Two compass legs rock on this piece, one from each side, with no pin through them. Measure from the pivot axis. Each leg has a 90° vee whose flanks lie 2 mm from the axis and whose floor lies 2.15 mm from it. The legs are 6 mm thick with ground sides, and plating takes up about 0.03 mm of the width in the joint. A spring presses the legs together with 24 to 49 N while they swing through 18.1°.

Scribing drags a point, 78 mm below the axis, sideways with up to 2 N. The piece must then limit how far the legs tilt out of their plane. During assembly it sits on a 2 mm fixture pin along its axis. Keep within 12 mm front to back. The yearly need is 50,000, for indoor use.

The vees need a round waist, and the legs' sides need a guide. A flanged spool gives both. It is turned from free-cutting C360 brass and nickel plated.

The waist is 4 mm in diameter, so it touches the vee flanks and clears the floor by 0.15 mm. It is 6.07 mm long. After plating that leaves about 0.04 mm beside the legs, enough to swing freely. Waist and flange faces are cut in one chucking, because this width decides how far a point can tilt.

The flanges are 6.2 mm in diameter and 0.6 mm thick, with 0.15 mm chamfers on their outer rims. A 2.1 mm hole right through takes the fixture pin and leaves a wall of 0.95 mm in the waist. Overall length is 7.27 mm.

The model, in FreeCAD:

```python
"""Spool."""

import FreeCAD as App
import Part
from FreeCAD import Vector

THICK = 6  # the legs, front to back
FLANGE_D, FLANGE_T, SPOOL_HOLE, SPOOL_EDGE = 6.2, 0.6, 2.1, 0.15
WAIST_D, WAIST_L = 4, THICK + 0.07  # the flanges guide the legs' ground sides, with 0.04 of play once plated

length = WAIST_L + 2 * FLANGE_T
waist_base = Vector(0, 0, -WAIST_L / 2)
spool_base = Vector(0, 0, -length / 2)

groove = Part.makeCylinder(FLANGE_D, WAIST_L, waist_base).cut(
    Part.makeCylinder(WAIST_D / 2, WAIST_L, waist_base)
)

spool = Part.makeCylinder(FLANGE_D / 2, length, spool_base)
rims = [e for e in spool.Edges if isinstance(e.Curve, Part.Circle)]
spool = spool.makeChamfer(SPOOL_EDGE, rims)
spool = spool.cut(groove)
spool = spool.cut(Part.makeCylinder(SPOOL_HOLE / 2, length, spool_base))

result = spool
Part.show(result)
```
